Two of these hang a gripper's lower bar, with its row of forward-reaching tines, from a beam above, one at each end. Beam and bar are stainless tubes with 4 mm walls whose ends lie flush in one upright plane. The beam is 40 mm wide and 50 mm high; the bar is 50 mm square, and its centre is 369 mm straight below the beam's.

Each side carries 825 N, which acts 460 mm in front of the line through the two centres. A fixed frame stands 64 mm from that line, and nothing may hang more than 35 mm below the bar's centre. The fork meets spilt milk. 600 a year.

Because the load hangs far in front, each post sees the same bending over its whole height: 825 × 0.46 = 380 N m. A flat plate standing edgewise to that bending works well. At 50 mm wide and 15.88 mm thick its modulus is 6,620 mm³, so the stress is 57 MPa, moderate for 304 with welds at both ends.

The plate is welded over the tubes' open ends. It closes them, so their thin walls cannot rack into a diamond. It overlaps the 40 mm beam by 5 mm on each side and widens to 60 mm to do the same at the bar, with 60 mm radii where the width changes. The lower end stops 30 mm below the bar's centre.

Laser cutting gives the outline in one step, and both sides use the same piece.

The part in OpenSCAD (millimetres):

```openscad
// Fork post, drawn lying flat: y is up in use, x = 0 is the line through the two tubes' centres, and y = 0 lies 162 above the beam's centre, 531 above the bar's.

$fn = 96;

TINE_Z = -535;

POST_W = 50;
POST_T = 15.88;
POST_TOP = -110;
TINE_BAR_Z = TINE_Z + 4;
POST_SIDE = [ // x, y, corner radius
    [POST_W / 2 + 5, TINE_BAR_Z - 30, 10],
    [POST_W / 2 + 5, TINE_BAR_Z + 30, 60],
    [POST_W / 2, TINE_BAR_Z + 80, 60],
    [POST_W / 2, POST_TOP, 20]
];

function unit(v) = v / norm(v);
function xy(p) = [p[0], p[1]];

// The arc that rounds corner p, between its neighbours.
function corner(before, p, after, r) =
    let (
        a = unit(before - p),
        b = unit(after - p),
        half = acos(a * b) / 2,
        centre = p + unit(a + b) * r / sin(half),
        start = p + a * r / tan(half) - centre,
        from = atan2(start[1], start[0]),
        sweep = (180 - 2 * half) * sign(cross(-a, b)),
        steps = ceil(abs(sweep) * $fn / 360)
    )
    [for (i = [0:steps]) centre + r * [cos(from + sweep * i / steps), sin(from + sweep * i / steps)]];

// A polygon of [x, y, corner radius].
module outline(points) {
    n = len(points);
    polygon([
        for (k = [0:n - 1])
            each corner(xy(points[(k + n - 1) % n]), xy(points[k]), xy(points[(k + 1) % n]), points[k][2])
    ]);
}

linear_extrude(POST_T)
    outline(concat(
        POST_SIDE,
        [for (i = [len(POST_SIDE) - 1:-1:0]) [-POST_SIDE[i][0], POST_SIDE[i][1], POST_SIDE[i][2]]]
    ));
```
